The upper body of a serving robot comes off at the waist. This part joins its upright spine to the frame below.
- Spine: 30 mm square steel tube, 3 mm wall, upright on the middle.
- Frame: a flat steel plate with four M6 threads on a 52 mm square about the same middle.
- A plastic ring lies on that plate, with a 76 mm square opening round this joint.
- Load: a full tray and the arms' own weight bend the joint forward with 40 N m. Allow three times that for shocks.
- The screws are driven from above, beside the tube.
- Indoors, behind shells. 50 a year.

A flat flange is enough here: mild steel, laser-cut, welded to the tube and powder-coated with it.

It is 72 mm square, which leaves 2 mm all round in the ring's opening and gives the widest stance that fits. When the spine leans forward, the foot bears on its front edge and pulls on the two rear screws, 62 mm away: 40 N m / 0.062 m = 645 N for the pair.

The front edge pushes up with the same force, 21 mm from the tube's face, and there the plate bends most. With 6 mm of thickness the stress is 645 × 21 / 432 mm³ = 31 MPa, or about 95 MPa in a shock, against a yield of 235 MPa.

The holes are 6.6 mm, so the four screws find their threads after the frame has been welded. The corners have 8 mm radii.

The model, in CadQuery:

```python
"""Spine foot."""

import cadquery as cq

CLEAR = {3: 3.4, 4: 4.5, 5: 5.5, 6: 6.6, 8: 9}  # ISO 273 medium
FLANGE_T = 6
CORNER_R = 8
SPINE_FOOT_W = 72
SPINE_SCREWS = 52


foot = (
    cq.Workplane("XY")
    .rect(SPINE_FOOT_W, SPINE_FOOT_W)
    .extrude(FLANGE_T)
    .edges("|Z")
    .fillet(CORNER_R)
    .faces(">Z")
    .workplane(origin=(0, 0, FLANGE_T))
    .rarray(SPINE_SCREWS, SPINE_SCREWS, 2, 2)
    .hole(CLEAR[6])
)

result = foot
```
